- Holds the foot of a video aerial where its cable leaves the roof of a small quadcopter.
- Datum: the roof's flat outer face, 5.6 mm across, round a 3.2 mm hole. The roof is 1.3 mm thick there.
- The cable is 1.3 mm thick and passes straight through. Just above the roof it bends back toward an aerial that leans about 45 degrees.
- The cable's plug, about 2.4 mm across, is already fitted and has to go through the part.
- The aerial weighs 0.9 g, and a crash jerks it at about 250 g, or 2.2 N.
- It is fitted from outside, by hand and without glue.
- 20,000 a year.

A plug wider than its cable has to pass, and the cable must be gripped afterwards. Only a soft part does both, so this is compression-moulded silicone. Its 1.0 mm bore stretches over the plug, then closes on the 1.3 mm cable.

The neck is 3.4 mm across in a 3.2 mm hole, so the roof squeezes it and adds to the grip. It is 1.3 long, the thickness of the roof. Above it a 5.2 mm head rests on the flat face. Below it a 4.2 mm bead snaps through the hole and holds against the 2.2 N jerk. The underside tapers to 3 mm, so it finds the hole from outside.

At the top the bore opens into a funnel, 2.6 mm wide, which gives the cable room to start its bend without a sharp edge.

CAD program (FreeCAD, mm):

```python
"""Aerial grommet. Its origin lies on the roof's flat outer face, in the middle of the hole; its neck is squeezed in the hole and grips the coax."""

import FreeCAD as App
import Part
from FreeCAD import Vector

WALL = 1.1
COLLAR_HOLE = 3.2
COLLAR_D = 5.2
COAX_D = 1.3
GROMMET_BORE = [(COAX_D / 2 - 0.15, -3.8), (COAX_D / 2 - 0.15, 0.5), (1.2, 1), (1.3, 1.9)]


def turned(corners):
    """A body of revolution about a vertical axis, from (r, z) corners."""
    points = [Vector(x, 0, z) for x, z in corners]
    face = Part.Face(Part.makePolygon([*points, points[0]]))
    return face.revolve(Vector(0, 0, 0), Vector(0, 0, 1), 360)


r, neck, under, bottom, top = COLLAR_D / 2, COLLAR_HOLE / 2 + 0.12, -WALL - 0.2, GROMMET_BORE[0][1], GROMMET_BORE[-1][1]

result = turned([*GROMMET_BORE, (r - 0.2, top), (r, top - 0.2), (r, 0), (neck, 0), (neck, under), (2.1, under), (2.1, under - 0.6), (1.5, bottom)])
Part.show(result)
```
